Please design the dust cloth that a cleaning robot draws over dry, hard floors. Distances count from the cross rod on which the mop rocks, forward positive.

It hangs under an aluminium plate, 456 mm wide. The plate is flat from 17 mm ahead of the rod to 112 mm behind it, and its rear edge is an arc of 309 mm radius. Ahead of the flat, a lip rises at 30 degrees and ends about 34 mm ahead of the rod. Two strips of hook-and-loop tape, 300 × 25 mm, with both halves self-adhesive, run across the underside, centred 4 mm ahead of the rod and 52 mm behind it.

Only the mop's own weight, about 9 N, presses the cloth down. Staff pull it off to wash or replace it. The plate must never scrape furniture or skirting boards. One goes out with each of 200 robots a year.

With only 9 N on it, the cloth must be soft enough to settle into floor joints. A 10 mm felt pad does that and keeps the plate well off the floor. The tape's lower halves lie on its flat upper face, so it needs no separate backing. Their adhesive alone will not last, though: it grips only the felt's surface fibres, which tear out as staff peel the cloth off, and washing loosens it. Each lower half must also be sewn to the felt all round its edge before the cloth is used.

The outline follows the plate but is larger where the mop could touch something. It is 464 mm wide, 4 mm over at each side, and ends 115 mm behind the rod, 3 mm past the plate, with an arc of 312 mm radius. In front it runs to 33 mm, under the rising lip, so its soft edge has room to bend up at a sill.

The corners are rounded, 28 mm at the rear and 15 mm in front, so that they do not catch and fold. A flat outline without seams is cut in one stroke with a steel-rule die.

CAD program (CadQuery, mm):

```python
"""Mop cloth."""

import math
import cadquery as cq

CLOTH = (232, 33, -115, 312)
CLOTH_T = 10
MOP_CORNERS = (28, 15)


def mop_outline(half, front, rear, radius):
    end = rear + radius - math.sqrt(radius ** 2 - half ** 2)
    return (
        cq.Workplane("XY")
        .moveTo(half, end)
        .lineTo(half, front)
        .lineTo(-half, front)
        .lineTo(-half, end)
        .threePointArc((0, rear), (half, end))
        .close()
    )


def make_mop_cloth():
    return (
        mop_outline(*CLOTH)
        .extrude(CLOTH_T)
        .edges("|Z").edges("<Y").fillet(MOP_CORNERS[0])
        .edges("|Z").edges(">Y").fillet(MOP_CORNERS[1])
    )


result = make_mop_cloth()
```
